- Horizontal tail of a 17 g toy biplane that balances 74 mm behind its nose. It has no moving surfaces, so this part sets the trim.
- The wings ahead send the air downward onto it. The aircraft must settle into a glide below the stall, with its neutral point at least 5 mm behind the balance point.
- Datum: nose x = 0, belly z = 0. The underside of its leading edge starts at x 169.5, z 8.4.
- The boom is 8 mm wide. A seat open from below runs from x 177.45 to 208.8; its roof can be curved to suit.
- The aircraft may be at most 250 mm long and wide.
- Each gram here needs nearly two in the nose.
- It lands on floors and grass. Yearly need: 100,000.

Mass at this distance counts nearly three times, once here and twice in the nose. The part is therefore foamed polypropylene sheet of 150 g/l and only 0.8 mm, which comes to 0.5 g.

About 112 mm of span and 39 mm of chord give 42 cm², some 120 mm behind the balance point. By estimate that puts the neutral point 6 mm behind it; a glide test must confirm this.

A flat sheet would be pressed down by the wings' downwash and would lift the nose toward the stall. So the sheet starts with a 9 mm flat at 4.5° and then bends over a 165 mm radius. The camber of about 1 mm offsets the downwash and also stiffens the thin sheet. It is a single bend, rolled hot after die cutting.

A notch 8 mm deep and 8.1 mm wide in the leading edge straddles the boom ahead of the seat, which centres the part while the glue sets. The tips are rounded to 6 mm.

CAD program (CadQuery, mm):

```python
"""Tailplane. Its origin is the underside of the leading edge at the root, which lies at x 169.5, z 8.4 from the aircraft's datum."""

from math import cos, radians, sin, sqrt, tan
import cadquery as cq

TAIL_FRONT = 169.5
TAIL_REAR = 208.5
TAIL_SWEEP = 13
TAIL_SHEET = 0.8  # thinner than the wings, as each gram here costs two more in the nose
TAIL_TIP = (53, 57, 6, 6)
TAIL_ENTRY, TAIL_FLAT, TAIL_R = 4.5, 9, 165  # slope and length of the flat at the root's leading edge, and the underside's radius behind it
TAIL_NOTCH = 8  # it straddles the boom, which centres the tailplane
WIDTH = 8
GLUE = 0.05


def heading(slope):
    return cq.Vector(cos(radians(slope)), sin(radians(slope)))


def planform(front, rear, sweep, tip, start=0.0):
    """A right half plan with a raked, round-cornered tip, 20 thick; its edges pass front and rear at y = start."""
    lean = tan(radians(sweep))
    return (
        cq.Workplane(origin=(0, 0, -10))
        .polyline([(front, start), (rear, start), (rear + (tip[1] - start) * lean, tip[1]), (front + (tip[0] - start) * lean, tip[0])])
        .close()
        .extrude(20)
        .edges("|Z").edges(">>Y[-2]").fillet(tip[2])
        .edges("|Z").edges(">Y").fillet(tip[3])
    )


TAIL_CENTRE = heading(TAIL_ENTRY) * TAIL_FLAT + heading(TAIL_ENTRY - 90) * TAIL_R  # of its bend, from the leading edge


def tail_point(x, height):
    """(x, z) on the tailplane's bend, height above its underside."""
    return cq.Vector(x, TAIL_CENTRE.y + sqrt((TAIL_R + height) ** 2 - (x - TAIL_CENTRE.x) ** 2))


chord = TAIL_REAR - TAIL_FRONT
half = planform(0, chord, TAIL_SWEEP, TAIL_TIP, WIDTH / 2 + GLUE)
cutter = (
    cq.Workplane(origin=(TAIL_NOTCH, 0, -10))
    .box(chord - TAIL_NOTCH, WIDTH + 2 * GLUE, 20, centered=(False, True, False))
    .union(half)
    .union(half.mirror("XZ"))
)

# the space below the tailplane, whose top is the underside's flat and bend
reach = TAIL_TIP[1] + 1
nose = heading(TAIL_ENTRY) * -1
flat_end = heading(TAIL_ENTRY) * TAIL_FLAT
below = (
    cq.Workplane("XZ", origin=(0, reach, 0))
    .moveTo(nose.x, nose.y)
    .lineTo(flat_end.x, flat_end.y)
    .threePointArc(tail_point(chord, 0).toTuple()[:2], tail_point(1.5 * chord, 0).toTuple()[:2])
    .lineTo(1.5 * chord, -20)
    .lineTo(nose.x, -20)
    .close()
    .extrude(2 * reach)
)
underside = below.intersect(cutter).faces().filter(lambda f: f.normalAt().z > 0.5)

tailplane = cq.Workplane()
for face in underside.vals():
    tailplane = tailplane.add(face.thicken(TAIL_SHEET))

result = tailplane.combine()
```
